A small indoor rover of 2.2 kg hangs each of its four wheels below a 1 mm steel deck. This part joins one wheel's drive or bearing to the deck. Datum: the axle's centre, on the motor's mounting face; distances run outward from there.

- The deck's underside is 39 mm above the axle, and its edge is 3 mm outward.
- At the rear it holds a gearmotor, 37 mm across, by an M14 nose 10 mm long and a nut 21 mm across flats.
- At the front it holds a bush with an M14 shank and a 21 mm boss outside, by the same nut.
- The wheel's hub starts 14 mm outward; the tyre's middle is at 35.5 mm, its radius 35 mm.
- A wheel may carry half the weight, 11 N, and scrub sideways with as much.
- Indoor use, in student hands.
- 200 a year.

The load is a bending moment that grows towards the deck, so I want a wide plate with a single fold at the top. At 200 a year, laser cutting and one bend need no tool of their own. The sheet is 1 mm DC01, like the deck, which suits spot welding; both are then coated together.

The plate is 55 mm wide. At the fold the wheel's weight and scrub add up to 11 × 35 + 11 × 74 = 1,200 N mm. Over a section modulus of 55 × 1² / 6 = 9.2 mm³ that is 130 MPa, just under the 140 this steel yields at or above.

The flange turns inward, 18 mm wide, because only 2 mm of deck lies outside the plate. One 14.2 mm hole takes the motor's nose or the bush. Eight 3 mm holes ring it at 14 mm radius, outside the nut's corners, and four more sit on a 38 x 15 mm pattern. The foot ends 18 mm below the axle, 17 mm off the floor, with 5 mm corners.

The model, in FreeCAD:

```python
"""Wheel bracket. The axle hole is the origin; the flange points inward, along -z."""

import math

import FreeCAD as App
import Part
from FreeCAD import Vector

BEND_R = 1.2
DECK_T = 1
DECK_Z = 75
BRACKET_W = 55
BRACKET_DROP = 57
BRACKET_CORNER = 5
BRACKET_FLANGE = 18  # spot-welded under the deck
BRACKET_HOLE, BRACKET_RING_R, BRACKET_RING_HOLES, BRACKET_GRID = 3, 14, 8, (38, 15)
NOSE_HOLE = 14.2
TYRE_D = 70
AXLE_Z = TYRE_D / 2
BRACKET_TOP = DECK_Z - DECK_T - AXLE_Z

foot = BRACKET_TOP - BRACKET_DROP


def point(y, z):
    return Vector(-BRACKET_W / 2, y, z)


def bend(r, start, end):
    """Quarter bend of radius r about the common bend axis."""
    y = BRACKET_TOP - DECK_T - BEND_R
    z = -BEND_R
    middle = point(y + r * math.sqrt(0.5), z + r * math.sqrt(0.5))
    ends = {"top": point(y, z + r), "side": point(y + r, z)}
    return Part.Arc(ends[start], middle, ends[end]).toShape()


inner = bend(BEND_R, "top", "side")
outer = bend(BEND_R + DECK_T, "side", "top")
inner_top = point(BRACKET_TOP - DECK_T - BEND_R, 0)
inner_side = point(BRACKET_TOP - DECK_T, -BEND_R)
outer_side = point(BRACKET_TOP, -BEND_R)
outer_top = point(BRACKET_TOP - DECK_T - BEND_R, DECK_T)

section = Part.Wire([
    Part.LineSegment(point(foot, 0), inner_top).toShape(),
    inner,
    Part.LineSegment(inner_side, point(BRACKET_TOP - DECK_T, DECK_T - BRACKET_FLANGE)).toShape(),
    Part.LineSegment(point(BRACKET_TOP - DECK_T, DECK_T - BRACKET_FLANGE), point(BRACKET_TOP, DECK_T - BRACKET_FLANGE)).toShape(),
    Part.LineSegment(point(BRACKET_TOP, DECK_T - BRACKET_FLANGE), outer_side).toShape(),
    outer,
    Part.LineSegment(outer_top, point(foot, DECK_T)).toShape(),
    Part.LineSegment(point(foot, DECK_T), point(foot, 0)).toShape(),
])
bracket = Part.Face(section).extrude(Vector(BRACKET_W, 0, 0))

corners = [
    e for e in bracket.Edges
    if abs(e.CenterOfMass.y - foot) < 1e-3 and abs(abs(e.CenterOfMass.x) - BRACKET_W / 2) < 1e-3
]
bracket = bracket.makeFillet(BRACKET_CORNER, corners)


def hole(d, x=0, y=0):
    return Part.makeCylinder(d / 2, DECK_T + 2, Vector(x, y, -1))


holes = [hole(NOSE_HOLE)]
for i in range(BRACKET_RING_HOLES):
    a = 2 * math.pi * i / BRACKET_RING_HOLES
    holes.append(hole(BRACKET_HOLE, BRACKET_RING_R * math.cos(a), BRACKET_RING_R * math.sin(a)))
for x in (-BRACKET_GRID[0] / 2, BRACKET_GRID[0] / 2):
    for y in (-BRACKET_GRID[1] / 2, BRACKET_GRID[1] / 2):
        holes.append(hole(BRACKET_HOLE, x, y))

result = bracket.cut(Part.makeCompound(holes))
Part.show(result)
```
